At the tail of a slope mower, this piece covers the electrical box and carries its controls. The datum lies on the centre line, in the plane of the box's front face and 4 mm above that face's top edge. The side walls stand 584.5 mm apart; their edges are level, 3 mm above the datum, up to 82 mm behind it, then fall to a point 195 mm behind and 91 mm below. Soft seals line the walls under the cover. The box's rear lip is 191 mm behind; M5 threads wait there, 227 mm below the datum at the centre and 270 mm either side, and one 13 mm below the datum in front. It must hold a battery meter (58 × 28 mm), a power switch (28.5 × 22), four 19 mm lamps and buttons, a 22 mm stop button 47 mm deep, and a 12 mm aerial. Rain falls on it; 600 a year.

Controls must be seen and reached from behind, and rain must run off, so the panel takes the slope that the walls give, about 39° from level. One sheet makes the top, the panel and the rear, with a 23 mm lip over the box's front: three bends and no seam for water to enter.

DC01 of 1.52 mm bends crisply and suits snap-in switches. All the openings are laser-cut in the flat. The controls stand in one row, 92 mm down the slope, with the stop button at the right-hand end and at least 55 mm between centres. The aerial sits 32 mm below the row, outside the steel that would screen it.

The cover is 583.3 mm wide, with 0.6 mm to each wall, and its edges press on the seals. Four screws hold it, three at the rear and one in front, in 6.5 mm holes that allow for the welded frame. The front lip has only its centre hole: the box has no other thread in front, so two more holes, 250 mm either side of the centre, would hold nothing.

The part in build123d (millimetres):

```python
"""Rear cover."""

import math
from build123d import *

THIN = 1.52
STOUT = 4.76
THIN_R = 1.6
BODY_Y = 297  # outer face of a side wall
BAY_Y = BODY_Y - STOUT  # inner face of a side wall
BOX_X = 329
BOX_Z = 303
BOX_TOP_Z = 543
BOX_REAR_X = 520
COVER_Y, SLOPE = BAY_Y - 0.6, ((409, BOX_TOP_Z), (BOX_REAR_X + THIN, 451))
COVER_FRONT_Z, COVER_REAR_Z, COVER_SCREW_Y = 530, 316, (-270, 0, 270)
PANEL_DOWN = 92  # the row of switches, down the slope
METER_Y, ROCKER_Y, PILOT_Y, BUTTON_Y, STOP_Y = -190, -110, (-50, 5), (65, 125), 195
METER_CUT = (58, 28)
ROCKER_CUT = (28.5, 22)
PANEL_HOLE = 19.2
STOP_HOLE = 22.3
AERIAL_DOWN = 32
AERIAL_HOLE = 12.2


def outline(*corners):
    """A face from corners (x, y) or (x, y, radius); ("arc", x, y) bends an edge through that point."""
    edges, via, last = [], None, corners[0]
    for corner in (*corners[1:], corners[0]):
        if corner[0] == "arc":
            via = corner[1:]
            continue
        edges.append(Edge.make_three_point_arc(last[:2], via, corner[:2]) if via else Edge.make_line(last[:2], corner[:2]))
        via, last = None, corner
    face = Face(Wire(edges))
    for x, y, radius in (c for c in corners if len(c) == 3 and c[0] != "arc"):
        face = face.fillet_2d(radius, [min(face.vertices(), key=lambda v: math.hypot(v.X - x, v.Y - y))])
    return face if face.normal_at().Z > 0 else -face


def folded(line, t, r):
    """The section of a bent sheet that lies to the left of a line of corners."""
    ways = [(Vector(b) - Vector(a)).normalized() for a, b in zip(line, line[1:])]
    near, far = [], []
    for point, a, b in zip(line, ways[:1] + ways, ways + ways[-1:]):
        other = Vector(point) + Vector(-a.Y - b.Y, a.X + b.X) * (t / (1 + a.dot(b)))
        turn = a.cross(b).Z
        radii = ((), ()) if abs(turn) < 1e-9 else ((r + t,), (r,)) if turn > 0 else ((r,), (r + t,))
        near.append((*point, *radii[0]))
        far.append((other.X, other.Y, *radii[1]))
    return outline(*near, *far[::-1])


def side_view(x=0, z=0, y=0):
    """A plane for sketches in the machine's x and z, for a piece whose origin lies at x, z. It faces -y."""
    return Plane((-x, y, -z), (1, 0, 0), (0, -1, 0))


def end_view(y=0, z=0, x=0):
    """The same for sketches in y and z. It faces +x."""
    return Plane((x, -y, -z), (0, 1, 0), (1, 0, 0))


def at(point, way=(0, 0, 1), across=None):
    """Places a piece at a point, with its z along way and its x along across."""
    return Plane(point, across or ((0, 1, 0) if abs(way[0]) > 0.5 else (1, 0, 0)), way).location


SLOPE_WAY = (Vector(SLOPE[1][0], 0, SLOPE[1][1]) - Vector(SLOPE[0][0], 0, SLOPE[0][1])).normalized()
SLOPE_NORMAL = (-SLOPE_WAY.Z, 0, SLOPE_WAY.X)


def on_panel(y, above=0, down=0):
    return Vector(SLOPE[0][0], y, SLOPE[0][1]) + SLOPE_WAY * (PANEL_DOWN + down) + Vector(SLOPE_NORMAL) * above


def panel(y, above=0, down=0):
    return at(on_panel(y, above, down), SLOPE_NORMAL, (0, 1, 0))


shift = Location((-BOX_X, 0, -BOX_TOP_Z))
with BuildPart() as cover:
    section = folded([(SLOPE[1][0], BOX_Z), SLOPE[1], SLOPE[0], (BOX_X - THIN, BOX_TOP_Z), (BOX_X - THIN, BOX_TOP_Z - 23)], THIN, THIN_R)
    extrude(side_view(BOX_X, BOX_TOP_Z) * section, COVER_Y, both=True)
    for x, points in ((-THIN, [(0, COVER_FRONT_Z)]), (BOX_REAR_X - BOX_X, [(y, COVER_REAR_Z) for y in COVER_SCREW_Y])):
        with BuildSketch(end_view(0, BOX_TOP_Z, x)):
            with Locations(*points):
                Circle(3.25)
        extrude(amount=THIN, mode=Mode.SUBTRACT)
    with BuildSketch(Plane(shift * panel(0))):  # switch panel
        for y, cut in ((METER_Y, METER_CUT), (ROCKER_Y, ROCKER_CUT)):
            with Locations((y, 0)):
                Rectangle(*cut)
        with Locations(*[(y, 0) for y in PILOT_Y + BUTTON_Y]):
            Circle(PANEL_HOLE / 2)
        with Locations((STOP_Y, 0)):
            Circle(STOP_HOLE / 2)
    extrude(amount=-THIN, mode=Mode.SUBTRACT)
    with Locations(shift * panel(0, down=AERIAL_DOWN)):
        Hole(AERIAL_HOLE / 2, THIN)

result = cover.part
```
